Four hangers carry a camera's two rails under the hub plate of a hexacopter. Taking the rail's axis as datum, the plate's flat underside lies 18 mm above. The plate is 2 mm thick, with two 3.2 mm holes 7.5 mm to either side of the rail. The rail is a 12 mm tube in a bought rubber bush, which damps vibration; the bush seats in a 16 mm round hole, and its seat is 6 mm long, between a 19 mm flange at one end and a tapered nose at the other.

With the 2 kg camera at the rails' front end, a front hanger carries 30 N, and 65 N when the craft pulls up at full thrust. Expect dust but no rain. 400 a year.

The bush decides two sizes: a 16 mm bore and a 6 mm thickness. I mill the hanger flat from 6061-T6, outline and bore together.

It is 22 mm wide, which leaves 3 mm beside the bore. Those two walls see 65 / (2 × 3 × 6) = 1.8 MPa, so strength isn't the limit; the screws are. Two M3 threads enter the top edge at ±7.5 mm. In 6 mm of thickness each has 1.5 mm of metal to either side, so I wouldn't go thinner.

The threads are 5.5 mm deep, and their drill points end 7.75 mm down. The lower end is a half circle round the bore, and the sides run straight up to the plate, so the foot bears over its full 22 mm.

The model, in build123d:

```python
"""Rail hanger. Flat on the table, origin on the rail, y up."""

from math import radians, tan
from build123d import *

PITCH = {2: 0.4, 2.5: 0.45, 3: 0.5, 4: 0.7, 6: 1.0}
TAP_DRILL = {2: 1.6, 2.5: 2.05, 3: 2.5, 4: 3.3, 6: 5.0}
HUB_GAP = 44
SHEET = 2
DECK = HUB_GAP / 2 + SHEET
RAIL_Z = -42
HANGER_T, HANGER_W, HANGER_BORE, HANGER_SCREW_X, HANGER_THREAD = 6, 22, 16, 7.5, 5.5
ON_FLOOR = (Align.CENTER, Align.CENTER, Align.MIN)
SIDES = (1, -1)


def bore(at, along, d, depth):
    """Cuts a plain hole from a point."""
    with Locations(Plane(origin=at, z_dir=along)):
        Cylinder(d / 2, depth, align=ON_FLOOR, mode=Mode.SUBTRACT)


def drilled_depth(d, thread, run=3):
    """A blind hole runs on for some pitches past its thread."""
    return round(thread + run * PITCH[d], 1)


def blind_thread(at, along, d, depth, run=3):
    """Cuts a blind tapped hole, with the tapping drill's run and point."""
    r, end = TAP_DRILL[d] / 2, drilled_depth(d, depth, run)
    bore(at, along, d, depth)
    bore(at, along, 2 * r, end)
    with Locations(Plane(origin=at, z_dir=along).offset(end)):
        Cone(r, 0, r / tan(radians(59)), align=ON_FLOOR, mode=Mode.SUBTRACT)


top = -DECK - RAIL_Z
with BuildPart() as p:
    with BuildSketch():
        Circle(HANGER_W / 2)
        Rectangle(HANGER_W, top, align=(Align.CENTER, Align.MIN))
        Circle(HANGER_BORE / 2, mode=Mode.SUBTRACT)
    extrude(amount=HANGER_T / 2, both=True)
    for s in SIDES:
        blind_thread((s * HANGER_SCREW_X, top, 0), (0, -1, 0), 3, HANGER_THREAD)

result = p.part
```
